In the fast stage of a small planetary gearbox, this wheel rolls between an 11-tooth sun (profile shift 0.4) and a fixed 46-tooth ring (shift 0.16, tips at 22.3 mm, roots at 24.4 mm), both of module 0.5 and 20 degrees, with its axis 7.25 mm from the centre. It runs on a hardened 4 mm roller that stands 3.5 mm out of the carrier's face, a washer lies 3.7 mm from that face, and the sun's teeth begin 0.5 mm from it. The roller carries 69 N at stall; in normal use the wheel spins on it at about 3,200 rpm in grease, and 150,000 wheels are needed a year.

A quantity of 150,000 pays for a mould, and moulding gives the teeth without cutting each wheel. The material is 16MnCr5, case hardened because both teeth and bore slide; only the bore is then ground.

The ring and the centre distance give 46 − 4 × 7.25 = 17 teeth, with a shift of 0.16 to match the ring. They are thinned by 0.04 mm for backlash. The 9.6 mm tips clear the ring's roots by 0.15 mm.

The wheel is 3.3 mm wide and so stays within the roller's 3.5 mm. The bore of 4.04 mm gives 0.04 mm of running play. Between its chamfers it bears 69 / (4 × 2.9) = 6 MPa at stall. About 1.7 mm of rim remains under the teeth.

Tooth ends are chamfered on both sides, so the wheel slides into mesh whichever way round it is fitted.

CAD program (CadQuery, mm):

```python
"""First planet."""

from math import acos, cos, degrees, pi, radians, sin, tan
import cadquery as cq

EDGE = 0.3  # broken edges
MODULE, PRESSURE_ANGLE, THINNING, TIP_CUT = 0.5, 20, 0.04, 0.03
PLANET_TEETH = 17
PLANET_SHIFT = 0.16
PLANET_BORE = 4.04
FIRST_PLANET_L = 3.3
LEAD_IN = 0.2


def polar(r, angle):
    return r * cos(radians(angle)), r * sin(radians(angle))


def flank(teeth, shift, root_d, outer_d, thinning):
    """Radius and half angle of an involute tooth, from its base or root circle to its tip."""
    alpha = radians(PRESSURE_ANGLE)
    base = MODULE * teeth / 2 * cos(alpha)
    half = (pi / 2 + 2 * shift * tan(alpha) - thinning / MODULE) / teeth + tan(alpha) - alpha
    start = max(base, root_d / 2)
    radii = [start + (outer_d / 2 - start) * part for part in (0, 0.2, 0.55, 1)]
    return [(r, degrees(half - tan(acos(base / r)) + acos(base / r))) for r in radii]


def tip_d(teeth, shift):
    return MODULE * (teeth + 2 + 2 * shift) - 2 * TIP_CUT


def gear_section(teeth, shift):
    outer_d = tip_d(teeth, shift)
    root_d = MODULE * (teeth - 2.5 + 2 * shift)
    side = flank(teeth, shift, root_d, outer_d, THINNING)
    (foot_r, foot), (_, land), pitch = side[0], side[-1], 360 / teeth
    section = cq.Workplane("XY").moveTo(*polar(foot_r, -foot))
    for tooth in range(teeth):
        turn = tooth * pitch
        section = (
            section
            .spline([polar(r, turn - half) for r, half in side[1:]], includeCurrent=True)
            .threePointArc(polar(outer_d / 2, turn), polar(outer_d / 2, turn + land))
            .spline([polar(r, turn + half) for r, half in reversed(side[:-1])], includeCurrent=True)
            .threePointArc(polar(root_d / 2, turn + pitch / 2), polar(foot_r, turn + pitch - foot))  # a round root
        )
    return section.close()


def gear(teeth, shift, length):
    """A spur gear on z = 0. Its teeth are chamfered at the ends that slide into mesh."""
    blank_d = tip_d(teeth, shift) + 2 * TIP_CUT
    return (
        cq.Workplane("XY")
        .circle(blank_d / 2)
        .extrude(length)
        .edges("%CIRCLE")
        .chamfer(EDGE + TIP_CUT)
        .intersect(gear_section(teeth, shift).extrude(length))
    )


result = (
    gear(PLANET_TEETH, PLANET_SHIFT, FIRST_PLANET_L)
    .cut(cq.Workplane("XY").circle(PLANET_BORE / 2).extrude(FIRST_PLANET_L))
    .edges("%CIRCLE")
    .filter(lambda e: abs(e.radius() - PLANET_BORE / 2) < 0.01)
    .chamfer(LEAD_IN)
)
```
